Upper half of the left leg of a pool robot's carrying handle. Datum: robot's centre at floor level; x to the rear, y to the right, z up, in mm.

- The handle's lower half is the beam and carries the lifting load. This piece closes it and takes palm pressure.
- Joint with the beam, along its front edge: z 180 at y -68, 176 at -102, 158 at -144, 122 at -163. The beam there spans x -175 to -133, -181 to -119, -151 to -88 and -116 to -100.
- The leg runs down into the robot's domed shell and the foot plate that lies flush in it, and keeps 0.3 mm off them. Their face is at about z 170 at (-103, -118), 151 at (-115, -150) and 138 at (-125, -159). It cuts off the joint from about y -112 at the back and -158 at the front, so the joint's point at y -163 is only the end of its curve, under that face.
- Two 3.5 screws come up through the beam; post tops at (-150, -77, 178) and (-124, -119, 172).
- The grip's cover ends at y -67.8, its top at z 194.
- A soft pad, about 36 × 46 mm, sits on a level face at z 180.5, with a 3.5 screw from above at (-171, -97).
- Sun, chlorinated water; 20,000 a year.

Since the beam takes the lift, this cover needs only a 2.5 mm wall. ASA keeps its surface in the sun.

The handle's section is widest at the joint. Parting the mould there lets the cover draw straight up, with no slide. A gap of 0.2 mm along the joint keeps the two halves from riding on each other.

Two Ø7 bosses inside reach down to the beam's posts and take the screws from below, so none shows on top. A third boss hangs under the pad's seat.

The seat is a level recess with 0.3 mm of room round the pad, and it runs out at the front. Its floor is 2.5 mm thick like the rest, which avoids sink marks away from the bosses. The two bosses over the beam's posts have walls of 2.3 to 2.4 mm where they meet the top, well over the usual 60% of its thickness, so faint sinks can show there.

The model, in build123d:

```python
"""Leg cover left."""

import math
from bisect import bisect
from functools import cache
from build123d import *

CUT, KEEP = Mode.SUBTRACT, Mode.INTERSECT
DRAFT, FINE_DRAFT = 1, 0.6
SEAM = 0.3  # gap between mouldings that lie on each other
FAR = 600  # reach of cutters
SMALL_PILOT = 2.9
SMALL_BOSS = 7.5
COVER_WALL = 2.5
HALF_LENGTH, HALF_WIDTH, CORNER_Z, SKIRT_LEAN = 212, 222, 40, 4
CORNER_R, NOSE_R, SHOULDER_R, DECK_FALL = 12, 5, 13, 13
SHELL_ROWS = [  # x, crown of the dome, half width of the dome, height of the deck, blend between the two
    (-212, 52, 182, 79, 2), (-196, 88, 182, 87, 2), (-180, 116, 184, 94, 3), (-160, 138, 186, 103, 5),
    (-122, 164, 187, 119, 10), (-86, 179, 190, 130, 16), (-45, 188, 194, 139, 20), (0, 190, 197, 142, 20),
    (45, 187, 201, 142, 20), (86, 177, 206, 137, 20), (122, 162, 211, 128, 18), (160, 141, 219, 117, 17),
    (190, 114, 220, 100, 13), (212, 76, 212, 77, 6)]
FLANK_ROWS = [(0, 0), (0.3, 0.2), (0.53, 1.2), (0.66, 4.5), (0.74, 10), (0.82, 20), (0.88, 31), (1, 59), (1.2, 115)]  # share of the dome's half width, fall
SHELL_XS = [-212, -211, -209.5, -207, -204, -200, -196, -192, -188, -184, -179, -174, -168, -161, -154, -147, -140, -132, -122, -110, -96,
            -80, -62, -43, -22, 0, 24, 48, 72, 96, 118, 138, 155, 170, 182, 192, 199, 204, 207, 209.5, 211, 212]
SHELL_YS = [0, 20, 40, 58, 74, 88, 100, 110, 120, 129, 138, 146, 153, 160, 166, 172, 178, 184, 190, 195, 199]
TOWER_Z = 106
HANDLE_ROWS = [  # y, front, back, bottom, top, height of the joint, slant of the section
    (0, -165, -134, 169, 194, 182, 0), (24, -165, -134, 169, 194, 182, 0), (46, -166, -134, 168, 194, 182, 0), (68, -175, -133, 161, 194, 180, 0),
    (86, -181, -130, 152, 194, 178, 0), (102, -181, -119, 141, 192, 176, -0.04), (118, -173, -103, 131, 188, 173, -0.1),
    (132, -163, -91, 123, 181, 167, -0.08), (144, -151, -88, 116, 171, 158, -0.03), (153, -138, -90, 112, 158, 147, 0.1), (159, -125, -95, 110, 143, 135, 0.22),
    (163, -116, -100, 110, 129, 122, 0.3)]
HANDLE_FULLNESS, GRIP_Y, GRIP_X = (2.8, 2.2), 68, -150  # fullness of the upper and the lower half
HANDLE_POSTS = [(GRIP_X, 58, 180), (GRIP_X, 77, 178), (-124, 119, 172)]  # x, y, z of the screws that hold its covers on
PAD_BASE, PAD_Z = [(-183, 83), (-149, 89), (-146, 133), (-177, 116)], 180.5
PAD_SEAT = [(-187, 82.3), *PAD_BASE[1:3], (-182, 113.3)]  # runs out at the front
PAD_TOP_Z = 195
PAD_SCREW = (-171, 97)


def tan(angle):
    return math.tan(math.radians(angle))


def polar(radius, angle):
    return radius * math.cos(math.radians(angle)), radius * math.sin(math.radians(angle))


def level(z):
    return Plane.XY.offset(z)


class Boss(BasePartObject):
    """A round boss or core pin that stands on the workplane (hangs, if height is negative) and narrows by its draft.
    With a width under d it is oval: d along Y, and that width along X."""

    def __init__(self, d, height, draft=DRAFT, width=None, mode=Mode.ADD):
        plane = Plane((0, 0, 0), x_dir=(1, 0, 0), z_dir=(0, 0, height))
        if width and width < d:
            with BuildSketch(mode=Mode.PRIVATE) as section:
                SlotOverall(d, width, rotation=90)
            solid = Solid.extrude_taper(plane * section.face(), (0, 0, height), draft)
        else:
            solid = Solid.make_cone(d / 2, d / 2 - abs(height) * tan(draft), abs(height), plane) if draft else Solid.make_cylinder(d / 2, abs(height), plane)
        super().__init__(solid, mode=mode)


def fair(rows, column=1):
    """The fair curve (a natural spline) through one column of a table."""
    xs, ys, bend = [r[0] for r in rows], [r[column] for r in rows], [0] * len(rows)
    for _ in range(40):
        for i in range(1, len(xs) - 1):
            a, b = xs[i] - xs[i - 1], xs[i + 1] - xs[i]
            bend[i] = (6 * ((ys[i + 1] - ys[i]) / b - (ys[i] - ys[i - 1]) / a) - a * bend[i - 1] - b * bend[i + 1]) / (2 * (a + b))

    def value(x):
        i = min(max(bisect(xs, x) - 1, 0), len(xs) - 2)
        step = xs[i + 1] - xs[i]
        t = (x - xs[i]) / step
        return ys[i] * (1 - t) + ys[i + 1] * t - step * step * t * (1 - t) * (bend[i] * (2 - t) + bend[i + 1] * (1 + t)) / 6
    return value


def higher(a, b, blend):
    """The higher of two surfaces, filleted where they cross."""
    return (a + b + math.hypot(a - b, blend)) / 2


def sunk(sections, depth, axis):
    """Sections moved square into their surface by depth. The first and last stay flat across the axis."""
    rows = []
    for i, row in enumerate(sections):
        rows.append([])
        for j, point in enumerate(row):
            along = sum(((sections[k + 1][j] - sections[k][j]).normalized() for k in (i - 1, i) if 0 <= k < len(sections) - 1), Vector())
            across = row[min(j + 1, len(row) - 1)] - row[max(j - 1, 0)]
            rows[-1].append(point - along.cross(across).normalized() * depth)
    for i in (0, -1):
        middle = rows[i][len(rows[i]) // 2]
        rows[i] = [p + axis * (middle - p).dot(axis) for p in rows[i]]
    return rows


def vault(sections, depth, floor):
    """A solid lofted along X through open sections and closed down to a floor."""
    wires = []
    for row in sunk(sections, depth, Vector(1, 0, 0)):
        rim = [row[-1], Vector(row[-1].X, row[-1].Y, floor), Vector(row[0].X, row[0].Y, floor), row[0]]
        wires.append(Wire([Edge.make_spline(row, parameters=list(range(len(row)))), *map(Edge.make_line, rim, rim[1:])]))
    return Solid.make_loft(wires)


def grown(outline, amount):
    """A closed outline moved outward."""
    points = [Vector(*p) for p in outline]
    turn = math.copysign(1, sum(a.cross(b).Z for a, b in zip(points, points[1:] + points[:1])))
    ways = [((p - a).normalized() + (b - p).normalized()).normalized() for a, p, b in zip(points[-1:] + points, points, points[1:] + points[:1])]
    return [p + Vector(way.Y, -way.X) * turn * amount for p, way in zip(points, ways)]


dome_crown, dome_width, deck_height, deck_blend = (fair(SHELL_ROWS, k) for k in (1, 2, 3, 4))
dome_fall = fair(FLANK_ROWS)


def dome_height(x, y):
    """Top of the shell: a dome that rises from an arched deck."""
    dome = dome_crown(x) - dome_fall(abs(y) / dome_width(x))
    return higher(dome, deck_height(x) - DECK_FALL * (y / HALF_LENGTH) ** 8, deck_blend(x)) - deck_blend(x) ** 2 / 200


@cache
def shell_sections():
    sections = []
    for x in SHELL_XS:
        def rounding(radius):
            return radius - math.sqrt(radius ** 2 - (0.97 * max(abs(x) - HALF_LENGTH + radius, 0)) ** 2)

        def top(y):
            return Vector(x, y, dome_height(x, y) - rounding(NOSE_R))

        def skirt(z):
            return Vector(x, HALF_WIDTH - rounding(CORNER_R) - (z - CORNER_Z) * tan(SKIRT_LEAN), z)

        corner = skirt(top(HALF_LENGTH).Z)
        start, end = top(corner.Y - SHOULDER_R), skirt(corner.Z - SHOULDER_R)
        half = [top(y * start.Y / (SHELL_YS[-1] + 4)) for y in SHELL_YS]
        half += [start * (1 - t) ** 2 + top(corner.Y) * 2 * t * (1 - t) + end * t * t for t in (0, 0.25, 0.5, 0.75, 1)]
        half += [skirt(end.Z + (25 - end.Z) * t) for t in (0.06, 0.16, 0.32, 0.52, 0.75, 1)]
        sections.append([Vector(p.X, -p.Y, p.Z) for p in half[:0:-1]] + half)
    return sections


@cache
def skin(depth=0):
    """The body of the shell, up to a depth under its outer face."""
    return vault(shell_sections(), depth, 15 - depth)


def hollowed(outside, inside):
    """A moulding is what its outer form leaves round its core."""
    with BuildPart() as moulding:
        add(outside)
        add(inside, mode=CUT)
    return moulding.part


handle_row = [fair([(-r[0], *r[1:]) for r in HANDLE_ROWS[:0:-1]] + HANDLE_ROWS, k) for k in range(1, 7)]
HANDLE_YS = [0, 12, 24, 35, 46, 57, 68, 78, 88, 98, 107, 116, 124, 131, 138, 144, 149, 153, 157, 160, 163]
HANDLE_STATIONS = [-y for y in HANDLE_YS[:0:-1]] + HANDLE_YS


def handle_section(y, front, back, bottom, top, joint, slant):
    """Points round the handle, widest at its joint; the first and last two overlap."""
    points = []
    for angle in range(-105, 271, 15):
        u, v = polar(1, -angle - 180)
        power = HANDLE_FULLNESS[v < 0]
        reach = (abs(u) ** power + abs(v) ** power) ** (-1 / power)
        x = (front + back) / 2 + reach * u * (back - front) / 2
        points.append(Vector(x, y, joint + reach * v * (top - joint if v > 0 else joint - bottom) + slant * (x - front)))
    return points


def handle_loft(sections):
    return Solid.make_loft([Wire([Edge.make_spline(row[1:-1], periodic=True, parameters=list(range(len(row) - 1)))]) for row in sections])


@cache
def handle_body(depth=0):
    """Grip and legs as one loft across the robot, up to a depth under their outer face."""
    return handle_loft(sunk([handle_section(y, *(value(y) for value in handle_row)) for y in HANDLE_STATIONS], -depth, Vector(0, 1, 0)))


@cache
def beyond_joint(side):
    """All that lies above (1) or below (-1) the joint between the handle's halves."""
    tip, wires = HANDLE_YS[-1], []
    run_out = [tip + step for step in (3, 7, 12, 18, 25)]
    for y in [-v for v in run_out[::-1]] + HANDLE_STATIONS + run_out:
        front, _, _, _, joint, slant = (value(min(abs(y), tip)) for value in handle_row)
        joint -= side * 0.1 + 20 * (1 - math.exp(min(tip - abs(y), 0) / 6))
        line = [(x, y, joint + slant * (x - front)) for x in (-HALF_LENGTH, -50)]
        wires.append(Wire.make_polygon(line + [(x, y, TOWER_Z + side * 150) for x in (-50, -HALF_LENGTH)]))
    return Solid.make_loft(wires)


def pad_outline(points, grow=0, radius=4):
    with BuildSketch() as outline:
        Polygon(*grown(points, grow * math.sqrt(2)), align=None)
        fillet(outline.vertices(), radius + grow)
    return outline.sketch


@cache
def leg_cover_outside():
    with BuildPart() as outside:
        add(handle_body())
        with BuildSketch(level(210)):
            with Locations((0, GRIP_Y + 0.4)):
                Rectangle(FAR, FAR, align=(Align.CENTER, Align.MIN))
        extrude(amount=-120, taper=-FINE_DRAFT / 2, mode=KEEP)
        for z, grow in ((PAD_Z, SEAM), (PAD_TOP_Z + 5, 1)):  # seat of the pad
            with BuildSketch(level(z)):
                add(pad_outline(PAD_SEAT, grow))
        loft(mode=CUT)
        with Locations((*PAD_SCREW, PAD_Z)):
            Boss(SMALL_PILOT, -11, FINE_DRAFT, mode=CUT)
    return outside.part


@cache
def leg_cover_inside():
    with BuildPart() as inside:
        add(handle_body(COVER_WALL))
        for z, grow in ((PAD_Z - COVER_WALL, COVER_WALL), (PAD_TOP_Z + 5, COVER_WALL + 1)):
            with BuildSketch(level(z)):
                add(pad_outline(PAD_SEAT, grow))
        loft(mode=CUT)
        add(beyond_joint(-1))
        add(skin(-SEAM))
        with BuildPart(mode=CUT):  # screw bosses
            with Locations(HANDLE_POSTS[1:]):
                Boss(SMALL_BOSS - 0.5, 20, -DRAFT)
                Boss(SMALL_PILOT, 20, FINE_DRAFT, mode=CUT)
            with Locations((*PAD_SCREW, PAD_Z - 10)):
                Boss(SMALL_BOSS - 0.5, 10, -DRAFT)
    return inside.part


@cache
def make_leg_cover_right():
    return hollowed(leg_cover_outside(), leg_cover_inside())


part = make_leg_cover_right()

with BuildPart() as other:
    add(part.mirror(Plane.XZ))

result = other.part
```
